Electronics in the nose of a spraying drone, themselves potted or sealed against water, need a removable roof that also carries a radar and a stereo camera. Take the middle of the frame's front cross tube as zero, with heights from the seam where the roof meets its tray. The tray's rim passes 156 mm ahead in the middle, 141 mm ahead at ±108 mm, and 21 mm ahead at ±158 mm; it offers screw bosses 110 mm ahead at ±139.5 mm and 160 mm ahead at ±80 mm. The radar (76 mm round, 450 g, M3 threads at ±24 mm) sits 105 mm ahead and 91 mm up, and must stand level although the frame slopes 11° nose down. The camera (70 g, threads at ±40 mm) looks forward and 10° down from 155 mm ahead, 29 mm up. A tank and the clearance round it fill the space from 19 mm behind zero, within ±144 mm there and widening aft at 45°, and a load cell's 20 mm wide beam crosses the rear edge up to 2 mm above the seam. Landings reach 2 g, and washing jets strike it. We need 20,000 a year.

A thin shell with two instrument seats is work for moulding, and the loads are small: the radar presses with about 9 N at 2 g. I choose flame-retardant PC-ABS with 2.5 mm walls.

The radar stands on a round plinth, 80 mm across at its top and tilted 11° against the seam, so it is level in flight trim. The plinth flares into the roof, which spreads the load and gives draft. The front wall leans only about 1°, enough for the mould and nearly square to the camera's view.

At the rear the shell is notched round the tank, and its two sides run on past it. A small opening in the notch's wall lets the load cell's beam through.

Four ears at the seam take screws from above. Each instrument has two screw holes and a 9 mm cable hole, drilled in a jig after moulding because they point in different directions. Two shallow blind vents mark the roof.

CAD program (FreeCAD, mm):

```python
"""Nose cover, in the sloping frame's coordinates: x runs aft, the front cross tube's middle is at x = -345 and the seam at z = 31."""

import FreeCAD as App
import Part
from FreeCAD import Vector
from math import atan2, cos, degrees, radians, tan

SIDES = (-1, 1)
FRAME_SLOPE, FRAME_Z = 11, 536
FRAME = App.Placement(Vector(0, 0, FRAME_Z), App.Rotation(Vector(0, 1, 0), -FRAME_SLOPE))
SHELL = 2.5
SEAM = 31
NOSE = [((-500, 0, 80), (-100, 0, 2)), ((-502, 0, 82), (-36, 0, 100)), ((-382, 0, 122), (8, 0, 100)), ((-366, 158, SEAM), (-26, 100, 4)),
        ((-486, 108, SEAM), (-70, 70, 3)), ((-366, 156, 68), (-20, 62, 100)), ((-484, 92, 76), (-55, 35, 75)),
        ((-282, 0, 60), (100, 0, 4)), ((0, 0, 0), (0, 0, -1))]
NOSE_NOTCH = [((-326, 0, SEAM), (-100, 0, -2)), ((-326, 144, SEAM), (-70, 70, -2)), ((-200, 0, 0), (1, 0, 0)), ((0, 0, 200), (0, 0, 1)), ((0, 0, -30), (0, 0, -1))]
NOSE_EARS = [(x, s * y) for x, y in ((-455, 139.5), (-505, 80)) for s in SIDES]
RADAR_AT = (-465, 0, 570)
RADAR_D = 76


def pos(x, y, z=0):
    return App.Placement(Vector(x, y, z), App.Rotation())


def outline(w, h, r, z):
    """A centred rectangle at height z, with its corners rounded by r."""
    x, y = w / 2, h / 2
    if not r:
        return Part.makePolygon([Vector(-x, -y, z), Vector(x, -y, z), Vector(x, y, z), Vector(-x, y, z), Vector(-x, -y, z)])
    k = r * (1 - cos(radians(45)))
    turns = [
        (Vector(-x, -y + r, z), Vector(-x + k, -y + k, z), Vector(-x + r, -y, z)),
        (Vector(x - r, -y, z), Vector(x - k, -y + k, z), Vector(x, -y + r, z)),
        (Vector(x, y - r, z), Vector(x - k, y - k, z), Vector(x - r, y, z)),
        (Vector(-x + r, y, z), Vector(-x + k, y - k, z), Vector(-x, y - r, z)),
    ]
    edges = []
    for n, t in enumerate(turns):
        edges += [Part.LineSegment(turns[n - 1][-1], t[0]).toShape(), Part.Arc(*t).toShape()]
    return Part.Wire(edges)


def pad(w, h, r, z0, z1, draft):
    """A centred block from z0 to z1 that narrows toward z1."""
    inset = abs(z1 - z0) * tan(radians(draft))
    return Part.makeLoft([outline(w, h, r, z0), outline(w - 2 * inset, h - 2 * inset, r - inset if r else 0, z1)], True, True)


def beyond(point, normal, inset=0.0):
    """The space outside a facet that is moved inward by inset."""
    n = Vector(*normal).normalize()
    at = App.Placement(Vector(*point) - n * inset, App.Rotation(Vector(0, 0, 1), n))
    return Part.makeBox(8000, 8000, 4000, Vector(-4000, -4000, 0)).transformed(at.toMatrix())


def convex(facets, r, inset=0.0):
    """A convex skin with its edges rounded by r, moved inward by inset."""
    core = Part.makeBox(3000, 3000, 3000, Vector(-1500, -1500, -1500))
    for point, normal in facets:
        core = core.cut(beyond(point, normal, r))
    return Part.makeSolid(core.Solids[0].makeOffsetShape(r - inset, 0.0001, inter=True, join=0))


def faceted(facets, r, inset=0.0):
    """The same, with each facet mirrored in y."""
    return convex([((x, s * y, z), (nx, s * ny, nz)) for (x, y, z), (nx, ny, nz) in facets for s in (SIDES if ny else (1,))], r, inset)


def facing(point, normal):
    """A place on a facet that crosses the middle plane: z along its normal, y across the aircraft."""
    return App.Placement(Vector(*point), App.Rotation(Vector(0, 1, 0), degrees(atan2(normal[0], normal[2]))))


def other_side(at, side):
    """A place on the left side, or its twin on the right (with y reversed)."""
    if side < 0:
        return at
    flip = lambda v: Vector(v.x, -v.y, v.z)
    x = flip(at.Rotation.multVec(Vector(1, 0, 0)))
    z = flip(at.Rotation.multVec(Vector(0, 0, 1)))
    return App.Placement(flip(at.Base), App.Rotation(x, z.cross(x), z, "ZXY"))


RADAR = FRAME.inverse() * pos(*RADAR_AT), 24
STEREO = facing(*NOSE[0]) * pos(-20, 0), 40


def unit_holes(*units):
    """Two screw holes and a cable hole for each unit."""
    return [Part.makeCylinder(d / 2, SHELL + 2, Vector(0, y, -SHELL - 1)).transformed(at.toMatrix())
            for at, k in units for y, d in ((-k, 3.4), (0, 9), (k, 3.4))]


NOSE_HOLES = unit_holes(RADAR, STEREO)
VENT_X, VENT_Z = Vector(100, 0, 20), Vector(-20, -62, 100)
NOSE_VENT = App.Placement(Vector(-366, -156, 68), App.Rotation(VENT_X, VENT_Z.cross(VENT_X), VENT_Z, "ZXY")) * pos(-49, 50)


def nose_skin(inset=0.0):
    r, h = (RADAR_D + 4 - 1.6 * inset) / 2, 64 - inset
    radar = Part.makeCone(r + h * tan(radians(14)), r, h, Vector(0, 0, -64))
    radar = radar.transformed(RADAR[0].toMatrix()).cut(beyond(*NOSE[0], inset))
    skin = faceted(NOSE, 8, inset).fuse(radar).removeSplitter()
    return skin.cut(faceted(NOSE_NOTCH, 8, -inset))


def cell_way():
    """Clears the front load cell."""
    return pad(20, 30, 0, SEAM, SEAM + 4, 3).translated(Vector(NOSE_NOTCH[0][0][0], 0, 0))


cover = nose_skin().common(Part.makeBox(2400, 2400, 200 - SEAM, Vector(-1200, -1200, SEAM)))

for x, y in NOSE_EARS:
    cover = cover.fuse(pad(10.4, 10.4, 2.8, SEAM, SEAM + 3, 1).translated(Vector(x, y, 0))).removeSplitter()
    cover = cover.cut(Part.makeCylinder(3.9 / 2, 3, Vector(x, y, SEAM)))

cover = cover.cut(nose_skin(SHELL))
cover = cover.cut(cell_way())

for s in SIDES:  # blind vents
    cover = cover.cut(pad(80, 18, 5, 1, -1.1, 50).transformed(other_side(NOSE_VENT, s).toMatrix()))

for hole in NOSE_HOLES:
    cover = cover.cut(hole)

result = cover.removeSplitter()
Part.show(result)
```
